Keep spray, wash water and petrol off a circuit board on the deck of a spray drone. Datum: the board's centre, x away from the craft's middle, y along the board, on the deck.

- Board: 62 × 146 × 1.6 mm, on 8 mm posts with M3 studs at (±26, ±68), which screw into the deck
- Lid posts stand 25 mm above the board; a flat lid with foam, 2 mm thick when squeezed, lies on them
- Plugs leave the −x side and both ends, and need about 17 mm beyond the board
- Leads lie in slit rubber entries with 3 mm grooves: one 130 mm wide on the −x side, one 48 mm wide at each end. Leads must go in with their plugs on.
- Free room: x from −57 to 38, y ±96
- 120 needed a year, for two boards of the same size

At 120 a year a mould isn't worth its price, so the box is printed from PA12 powder, which bears petrol and needs no draft.

It measures 86 × 188 mm outside and sits 8 mm off the board's centre, towards the plugs. That leaves 17 mm beside the board on the plug side, 18 mm at each end, and only 1 mm on the plain side.

The walls are 3 mm, to fit the grooves of the rubber entries. Three notches, one 130 mm and two 48 mm wide, are open at the top, so that a lead is laid in with its plug on. Each has a sill 8 mm above the deck.

The floor is 2.5 mm thick, with four 3.4 mm holes for the studs, so the posts clamp the box down. The rim ends 35.1 mm up: floor, post, board and lid post add up to 37.1 mm, less 2 mm for the squeezed foam.

The model, in build123d:

```python
"""Board box. It keeps spray, wash water and petrol off a board. The leads are laid into three notches, with their plugs on."""

from build123d import *

CLEAR = {3: 3.4, 4: 4.5, 5: 5.5, 6: 6.6}  # clearance holes
BOARD = (62, 146)
BOARD_T = 1.6
BOARD_EDGE = 5
BOX, BOX_INWARD, BOX_WALL, BOX_FLOOR, BOX_ROUND = (86, 188), 8, 3, 2.5, 6  # a sealed box round each board, with room for the plugs
BOX_GASKET_SQUEEZED = 2
STANDOFF_H = 8
LID_STANDOFF_H = 25
ENTRY_SIDE = 130
ENTRY_END = 48
ENTRY_SILL = 8
QUADRANTS = ((1, 1), (-1, 1), (-1, -1), (1, -1))


def corners(dx, dy, at=(0, 0)):
    return [(at[0] + sx * dx / 2, at[1] + sy * dy / 2) for sx, sy in QUADRANTS]


BOARD_HOLES = corners(BOARD[0] - 2 * BOARD_EDGE, BOARD[1] - 2 * BOARD_EDGE)
BOARD_Z = BOX_FLOOR + STANDOFF_H  # heights in a box are above the deck
BOX_LID_Z = BOARD_Z + BOARD_T + LID_STANDOFF_H
BOX_H = BOX_LID_Z - BOX_GASKET_SQUEEZED


def box_plan(inset=0):
    """A board box's outline, about the middle of its board."""
    with BuildSketch() as plan:
        with Locations((-BOX_INWARD, 0)):
            RectangleRounded(BOX[0] - 2 * inset, BOX[1] - 2 * inset, max(BOX_ROUND - inset, 1))
    return plan.sketch


with BuildPart() as box:
    extrude(box_plan(), amount=BOX_H)
    with BuildSketch(Plane.XY.offset(BOX_FLOOR)):
        add(box_plan(BOX_WALL))
    extrude(amount=BOX_H, mode=Mode.SUBTRACT)
    with BuildSketch(Plane.XY.offset(ENTRY_SILL)):
        Rectangle(ENTRY_END, BOX[1])
        with Locations((-BOX_INWARD - BOX[0] / 2, 0)):
            Rectangle(2 * BOX_WALL, ENTRY_SIDE)
    extrude(amount=BOX_H, mode=Mode.SUBTRACT)
    with Locations(*BOARD_HOLES):
        Hole(CLEAR[3] / 2)

result = box.part
```
